This is the lowest deck of a small quadcopter frame; the rest builds up from it. Datum: frame centre, nose toward −y.

- M3 arm screws at (±15.25, ±15.25) and (±25.6, ±20), each under an 8.6 mm washer. Each arm brings a moment of 1.2 N m at its outer screw, shared with a second deck above.
- M3 also at (±10, ±10), (±13, ±27) and, for the camera cage, (±13, −70).
- M2.5 at (±10.25, 74); M2 at (±11.5, 51).
- Upright side plates, 2 mm thick, with tabs 6 mm long and 2.5 mm deep at (±13, −54) and (±13, −38).
- A badge with a stub 12.3 mm square, corners R3, 2.5 mm deep, at the centre.
- A driver must reach screws from below at 20 and 25.5 mm squares round (0, 51).
- Soft lips pass the edges at x ±15.2, y 43.6 to 58.4.
- An antenna holder reaches down round the tail: cheeks outside x ±13.35 from y = 75 back, and a bar behind y = 81.6. Its tongue, 11.6 mm wide at y = 79.5 and wider aft, drops 1.2 mm into the tail's end.

Outdoor use, light weight, 2,000 a year.

Tabs and badge stub are 2.5 mm deep, so a 2.5 mm plate leaves them flush below. I rout it from T700 carbon fibre laminate, in one piece from nose to tail, 156 mm long, so that no joint lies between the cage and the arms. The frame is sized for that sheet, at 55 GPa; phenolic laminate, at some 7 GPa, must not be flown.

Beside each pair of arm screws the plate swells into a lobe. From the outer screw's centre to the nearest edge is 6.2 mm, so the 8.6 mm washer has its full seat.

The router leaves round inside corners, 0.8 mm at least. The tab slots are 2.2 × 6.2 mm, 0.1 mm of play a side, and have 1.2 mm relief holes so that square tabs go home. The badge gets a 12.5 mm square opening.

Four windows round (0, 51) each span a screw of both squares, so one opening serves either pattern. The edges step in to x = 15 there for the lips. The tail steps in to x = 13, ends at y = 81.3 and is notched for the antenna holder. Further windows save weight. The lower outer rim has a 0.4 mm chamfer.

The model, in CadQuery:

```python
"""Bottom plate."""

import math
import cadquery as cq

PLATE_T = 2.5
PLATE_CHAMFER = 0.4
CORNER = 0.8  # least inside corner in routed sheet
PLAY = 0.1  # a side, between routed pieces
ARM_ANGLE = 38
STACK = 30.5  # 30.5 x 30.5 M3 board stack
SMALL_STACK = 20  # 20 x 20 M3 board stack
VIDEO_Y = 51
OUTER_SCREW_U = 32.5
POST_X, POST_Y = 13, 27
NOSE_Y = -70
RAIL_SCREW_X = 11.5
TAIL_X, TAIL_Y = 10.25, 74  # M2.5 screws at the tail
M2_HOLE, M25_HOLE, M3_HOLE = 2.2, 2.7, 3.2
COS, SIN = math.cos(math.radians(ARM_ANGLE)), math.sin(math.radians(ARM_ANGLE))


def from_arm(u, v):
    """Along and across an arm, to the frame's x and y."""
    return (u * COS - v * SIN, u * SIN + v * COS)


def flip_x(corners):
    return [(-x, y, radius) for x, y, radius in reversed(corners)]


def flip_y(corners):
    return [(x, -y, radius) for x, y, radius in reversed(corners)]


def whole(half):
    return half + flip_x([c for c in half if c[0]])


def moved(corners, dx, dy):
    return [(x + dx, y + dy, radius) for x, y, radius in corners]


def pair(x, y):
    return [(x, y), (-x, y)]


def four(x, y, middle=0):
    return pair(x, middle + y) + pair(x, middle - y)


def rounded(plane, outlines):
    """The closed wires through the corners, each rounded to its radius."""
    for corners in outlines:
        points = [cq.Vector(x, y) for x, y, _ in corners]
        for k, (_, _, radius) in enumerate(corners):
            point = points[k]
            back = (points[k - 1] - point).normalized()
            ahead = (points[(k + 1) % len(points)] - point).normalized()
            half = back.getAngle(ahead) / 2
            start = point + back * (radius / math.tan(half))
            middle = point + (back + ahead).normalized() * (radius / math.sin(half) - radius)
            end = point + ahead * (radius / math.tan(half))
            plane = plane.lineTo(start.x, start.y) if k else plane.moveTo(start.x, start.y)
            plane = plane.threePointArc((middle.x, middle.y), (end.x, end.y))
        plane = plane.close()
    return plane


ARM_SCREWS = four(STACK / 2, STACK / 2) + four(*from_arm(OUTER_SCREW_U, 0))
SMALL_STACK_HOLES = four(SMALL_STACK / 2, SMALL_STACK / 2)
POSTS = four(POST_X, POST_Y)
NOSE_SCREWS = pair(POST_X, NOSE_Y)
RAIL_SCREWS = pair(RAIL_SCREW_X, VIDEO_Y)
TAIL_SCREWS = pair(TAIL_X, TAIL_Y)
BADGE, BADGE_R = 12.5, 3
WAIST_X, WAIST_Y = 22.3, 5.3
SHOULDER = (19.5, 28.3)
LOBE = [(WAIST_X, WAIST_Y, 2), (33.6, 16.8, 2.5), (32.8, 21, 4), (27.5, 27.6, 4), (23.5, 29, 4), (*SHOULDER, 2)]
CLAMP = flip_y(LOBE) + LOBE
NOTCH_X, NOTCH_HALF = 15, 8
TAIL_HALF, TAIL_STEP, TAIL_END = 13, 69.6, 81.3
REAR_DECK = [(15.7, 30.5, 2), (17, 41.5, 1.5), (NOTCH_X, VIDEO_Y - NOTCH_HALF, 1.1), (NOTCH_X, VIDEO_Y + NOTCH_HALF, 1.1), (17, 60.5, 1.5), (15.8, TAIL_STEP, 1.5),
             (TAIL_HALF, TAIL_STEP, 1.1), (TAIL_HALF, TAIL_END, 1.5), (8, TAIL_END, 1.5), (3.5, 76.5, 1.5)]
NOSE_HALF, NOSE_EAR = 15.5, 17.4
NOSE_END = [(6.8, -71.5, 1.5), (10, -74.5, 1.5), (15, -74.5, 2), (NOSE_EAR, -72, 2), (NOSE_EAR, -67, 2), (NOSE_HALF, -64.5, 1.5)]
NOSE = NOSE_END + [(NOSE_HALF, -59, 1.1), (16.8, -57.7, 1.2), (16.8, -50.6, 1.2), (NOSE_HALF, -49.3, 1.1), (NOSE_HALF, -45, 1.5), (16.8, -42.5, 2), (16.8, -35, 5), (17.3, -29.8, 1.1)]
BOTTOM_OUTLINE = whole(NOSE + [(SHOULDER[0], -SHOULDER[1], 1.5)] + CLAMP[1:] + REAR_DECK)
NOSE_WINDOW = whole([(5.2, -69, CORNER), (0, -64, CORNER)])
CAMERA_VENT = [(1.7, -52, CORNER), (1.7, -60, CORNER), (7.2, -66.4, CORNER), (9.5, -64, CORNER), (5.2, -59, 1), (5.2, -52, CORNER)]
TIE_SLOT = [(2, -47.9, CORNER), (5.8, -47.9, CORNER), (5.8, -46.1, CORNER), (2, -46.1, CORNER)]
CABLE_WINDOW = whole([(0, -45.2, CORNER), (2.5, -42.7, 1), (2.5, -38.3, 1), (0, -35.8, CORNER)])
LONG_VENT = [(2.4, 17.5, CORNER), (4, 16.4, CORNER), (8.7, 22, CORNER), (6.7, 24.3, 1), (6.7, 28.5, 2), (7.9, 31.5, CORNER), (4.7, 34.6, CORNER), (2.4, 32.6, CORNER)]
VIDEO_VENT = [(2, 9.2, CORNER), (2.4, 3.2, 1.2), (9.5, 1.4, CORNER), (9.5, 3.8, CORNER), (5.1, 4.9, 1.5), (4.4, 9.2, CORNER)]  # this and SEAT_WINDOW are drawn from (0, VIDEO_Y)
SEAT_WINDOW = [(7.2, 9.8, CORNER), (8.6, 7.2, CORNER), (11.6, 7.4, CORNER), (12.4, 9.6, CORNER), (15, 10.6, CORNER), (15.2, 13.6, CORNER),
               (13.6, 15.3, CORNER), (10.6, 15, CORNER), (9.6, 12.6, CORNER), (7.6, 11.8, CORNER)]
TAIL_WINDOW = whole([(5.1, 66, CORNER), (5.1, 71.5, 1.2), (2, 74.3, 1.2)])
TAB_L, TAB_YS, TAB_RELIEF = 6, (-54, -38), 1.2
SIDE_T = 2
TAB_SLOTS = [place for y in TAB_YS for place in pair(POST_X, y)]
TAB_SLOT = (SIDE_T + 2 * PLAY, TAB_L + 2 * PLAY)
TAB_RELIEFS = [(x + dx, y + dy) for x, y in TAB_SLOTS for dx, dy in four(TAB_SLOT[0] / 2 - TAB_RELIEF / 4, TAB_SLOT[1] / 2 - TAB_RELIEF / 4)]


def both_sides(*windows):
    return [w for window in windows for w in (window, flip_x(window))]


def round_video(window):
    return both_sides(moved(window, 0, VIDEO_Y), moved(flip_y(window), 0, VIDEO_Y))


def square(side, radius):
    return whole([(side / 2, -side / 2, radius), (side / 2, side / 2, radius)])


BOTTOM_WINDOWS = [NOSE_WINDOW, CABLE_WINDOW, TAIL_WINDOW, square(BADGE, BADGE_R), *both_sides(CAMERA_VENT, TIE_SLOT, LONG_VENT, flip_y(LONG_VENT)), *round_video(VIDEO_VENT), *round_video(SEAT_WINDOW)]

# each pattern is a diameter and its places
BOTTOM_HOLES = [(M3_HOLE, ARM_SCREWS + SMALL_STACK_HOLES + POSTS + NOSE_SCREWS), (M25_HOLE, TAIL_SCREWS), (M2_HOLE, RAIL_SCREWS), (TAB_RELIEF, TAB_RELIEFS)]

plate = rounded(cq.Workplane("XY"), [BOTTOM_OUTLINE]).extrude(PLATE_T)
plate = plate.faces("<Z").edges().chamfer(PLATE_CHAMFER)
plate = rounded(plate, BOTTOM_WINDOWS).cutBlind(PLATE_T)
plate = plate.pushPoints(TAB_SLOTS).rect(*TAB_SLOT).cutBlind(PLATE_T)
for d, places in BOTTOM_HOLES:
    plate = plate.pushPoints(places).circle(d / 2).cutBlind(PLATE_T)

result = plate
```
